A motor has to be joined to the ring gear of its gearhead. The adapter goes onto the motor first, and the ring gear is then screwed over it. Distances run forward from the motor's face.

- Motor: pilot 22 mm across and 2 mm high; four M3 threads on a 29 mm circle, 7 mm deep.
- The motor's pinion, 12 mm over its teeth, is already on its shaft and must pass through.
- Ring gear: 42 mm outside, its end at 2.5 mm; bore 40 mm to 4.2, then internal thread M39 × 0.5 to 8 mm, and a relief 39.2 mm across to 9.2, where the teeth begin.
- A loose thrust washer, 12.6 mm inside and 34.8 outside, runs against the adapter's front; its near face is at 9.2 mm. Nothing may catch it.
- The fitter must be able to hold the adapter while the thread is run on.
- Loads: 0.74 N m of motor torque, and a motor of 1.24 kg that hangs 170 mm out behind.
- Yearly need: 1,000.

The adapter centres two assemblies on each other, so it is turned. In 6061 the thread and register are cut first; soft jaws then hold them while the recess for the motor's pilot is bored.

It is 9 mm long, which leaves the washer 0.2 mm. A 13 mm bore clears the pinion by 0.5 mm all round. The rear recess is 2.3 mm deep, so that the faces meet before the 2 mm pilot touches bottom.

The M3 screws go in from the front, where the washer runs. Their heads therefore sit in counterbores 3.3 mm deep, 0.3 mm below the surface. These end 17.5 mm from the axis and leave about 1.7 mm under the thread.

The M39 × 0.5 thread runs out into a 1 mm relief. Behind it, a 39.98 mm register, 1.5 mm long, centres the ring gear, and a 42 mm rim stops it. Two round notches in the rim, 0.9 mm deep, take a hook spanner for running the thread on. They are too shallow to tighten it by: split clamps on the rim and the ring gear draw it up to 30 N m. Retaining compound locks it, because the motor's torque reverses and one way unscrews it.

The part in CadQuery (millimetres):

```python
"""Motor adapter. The origin is in the front face, where the washer runs, and z points to the rear: the motor's face is at z = 9."""

import cadquery as cq

LEAD_IN = 0.3
SLIP = 0.02  # comes off a spigot
CLEAR = {2: 2.2, 2.5: 2.7, 3: 3.4}
GEARHEAD_D = 42
REGISTER_D = 40
ADAPTER_REGISTER = 1.5
CASE_THREAD = 39
RELIEF_W = 1
MALE_RELIEF_D = 38.2
ADAPTER_RIM, ADAPTER_L, ADAPTER_BORE = 2.5, 9, 13
NOTCH_W, NOTCH_DEPTH = 2.5, 0.9  # a hook spanner holds the adapter here only while the thread is run on
NOTCH_CIRCLE = GEARHEAD_D - 2 * NOTCH_DEPTH + NOTCH_W
ADAPTER_CIRCLE, COUNTERBORE_D, COUNTERBORE_DEPTH = 29, 6, 3.3
MOTOR_PILOT_D, MOTOR_PILOT_H = 22, 2
ADAPTER_SHOULDER = ADAPTER_L - ADAPTER_RIM
ADAPTER_RELIEF = ADAPTER_SHOULDER - ADAPTER_REGISTER
ADAPTER_RECESS = ADAPTER_L - MOTOR_PILOT_H - 0.3
THREAD_CHAMFER, RIM_CHAMFER = 0.4, 0.2
SPIGOT_R = (REGISTER_D - SLIP) / 2

# The half section, with the chamfers worked in: up the outside, then down the inside
outside = [
    (CASE_THREAD / 2 - THREAD_CHAMFER, 0),
    (CASE_THREAD / 2, THREAD_CHAMFER),
    (CASE_THREAD / 2, ADAPTER_RELIEF - RELIEF_W),
    (MALE_RELIEF_D / 2, ADAPTER_RELIEF - RELIEF_W),
    (MALE_RELIEF_D / 2, ADAPTER_RELIEF),
    (SPIGOT_R - LEAD_IN, ADAPTER_RELIEF),
    (SPIGOT_R, ADAPTER_RELIEF + LEAD_IN),
    (SPIGOT_R, ADAPTER_SHOULDER),
    (GEARHEAD_D / 2, ADAPTER_SHOULDER),
    (GEARHEAD_D / 2, ADAPTER_L - RIM_CHAMFER),
    (GEARHEAD_D / 2 - RIM_CHAMFER, ADAPTER_L),
]
inside = [
    (MOTOR_PILOT_D / 2 + LEAD_IN, ADAPTER_L),
    (MOTOR_PILOT_D / 2, ADAPTER_L - LEAD_IN),
    (MOTOR_PILOT_D / 2, ADAPTER_RECESS),
    (ADAPTER_BORE / 2, ADAPTER_RECESS),
    (ADAPTER_BORE / 2, LEAD_IN),
    (ADAPTER_BORE / 2 + LEAD_IN, 0),
]

notches = (
    cq.Workplane("XY")
    .workplane(offset=ADAPTER_SHOULDER)
    .polarArray(NOTCH_CIRCLE / 2, 0, 360, 2)
    .circle(NOTCH_W / 2)
    .extrude(ADAPTER_RIM)
)

adapter = (
    cq.Workplane("XZ")
    .polyline(outside + inside)
    .close()
    .revolve(360, (0, 0, 0), (0, 1, 0))
    .faces("<Z")
    .workplane(origin=(0, 0, 0))
    .polarArray(ADAPTER_CIRCLE / 2, 45, 360, 4)
    .cboreHole(CLEAR[3], COUNTERBORE_D, COUNTERBORE_DEPTH)
    .cut(notches)
)

result = adapter
```
